Each of four fingers on an exhibit robot's hand turns on a root piece fixed to the palm, 48 a year in all. Take the knuckle's pivot as datum. The finger's first bone is a 12 mm wide channel on a 2.45 mm pin. A coupling link, in the middle of the finger, needs a second such pin 7.5 mm from the pivot, at 110° from the straight finger toward the palm side. The palm is a 2.5 mm sheet whose near face lies 7 mm to the palm side and which ends 9.5 mm behind the pivot. On the back of the hand, a drive pin swings at 9 mm radius from 130° to 50°; its 4.5 mm head and clip reach 7.7 mm from the finger's middle. A stalled drive pushes with about 35 N along the finger. Fingers stand 20 mm apart.

Both pins want support on each side of the finger, so the bracket is a channel, folded from 1 mm 5052 sheet. It is 12.5 mm wide inside, 0.25 mm clear of the bone on each side, and 14.5 mm outside. A headed pin with its clip then takes 17 mm, which leaves 3 mm to the next finger's pin.

The pin holes are reamed 2.5 mm through both cheeks after folding, so they align whatever the bend does. The drive's 35 N presses on them with only 35 / (2 × 2.5 × 1) = 7 MPa.

The cheeks are 5 mm in radius round the pivot and lower behind it. The drive pin's head passes with 1.7 mm to spare.

The web lies on the palm sheet. Two countersunk M3 screws, 22 mm apart, go into pressed-in nuts and line the finger up by their cones.

CAD program (CadQuery, mm):

```python
"""Knuckle bracket."""

import math
import cadquery as cq

CHANNEL_T = 1
WIDE = 14.5
CHEEK_R = 5
LUG_R = 2.8
WEB_Y = CHEEK_R + 2 * CHANNEL_T
WEB = (-41, -9.5)  # as near to the pins as the swing allows
BRACKET_SCREWS, BRACKET_R = (-36.5, -14.5), 2  # countersunk, so that they line the finger up
FIRST_FROM = (7.5, 110)
PIN_HOLE = 2.5
CLINCH_HOLE = 4.2


def polar(radius, degrees):
    return (radius * math.cos(math.radians(degrees)), radius * math.sin(math.radians(degrees)))


def lug(crank, radius=LUG_R):
    """A cheek's boss about the origin, drawn out to carry a crank pin."""
    reach, angle = crank
    root = CHEEK_R - 1
    lean = (root - radius) / reach
    side = math.sqrt(1 - lean * lean)
    return (
        cq.Workplane(origin=(0, 0, inside))
        .moveTo(root * lean, -root * side)
        .lineTo(reach + radius * lean, -radius * side)
        .threePointArc((reach + radius, 0), (reach + radius * lean, radius * side))
        .lineTo(root * lean, root * side)
        .close()
        .extrude(CHANNEL_T)
        .rotate((0, 0, 0), (0, 0, 1), angle)
    )


half = WIDE / 2 - 2 * CHANNEL_T  # the flat of the web
inside = WIDE / 2 - CHANNEL_T  # the inner face of a cheek
outer, inner = 2 * CHANNEL_T, CHANNEL_T  # the inner radius is one thickness
q = math.sqrt(0.5)

# the web and its two bends
web = (
    cq.Workplane("YZ", origin=(WEB[0], 0, 0))
    .moveTo(CHEEK_R, -WIDE / 2)
    .threePointArc((CHEEK_R + outer * q, -half - outer * q), (WEB_Y, -half))
    .lineTo(WEB_Y, half)
    .threePointArc((CHEEK_R + outer * q, half + outer * q), (CHEEK_R, WIDE / 2))
    .lineTo(CHEEK_R, inside)
    .threePointArc((CHEEK_R + inner * q, half + inner * q), (WEB_Y - CHANNEL_T, half))
    .lineTo(WEB_Y - CHANNEL_T, -half)
    .threePointArc((CHEEK_R + inner * q, -half - inner * q), (CHEEK_R, -inside))
    .close()
    .extrude(WEB[1] - WEB[0])
)

cheek = (
    cq.Workplane(origin=(WEB[0], -BRACKET_R, inside))
    .box(-WEB[0], CHEEK_R + BRACKET_R, CHANNEL_T, centered=False)  # low, to pass the drive pin's head and clip
    .edges("|Z and <X and <Y")
    .fillet(BRACKET_R)
    .union(cq.Workplane(origin=(0, 0, inside)).circle(CHEEK_R).extrude(CHANNEL_T))
    .union(lug(FIRST_FROM))
)

pins = (
    cq.Workplane()
    .pushPoints([(0, 0), polar(*FIRST_FROM)])
    .circle(PIN_HOLE / 2)
    .extrude(WIDE, both=True)
)
screws = (
    cq.Workplane("XZ")
    .pushPoints([(x, 0) for x in BRACKET_SCREWS])
    .circle(CLINCH_HOLE / 2)
    .extrude(-WIDE)
)

result = web.union(cheek).union(cheek.mirror("XY")).cut(pins).cut(screws)
```
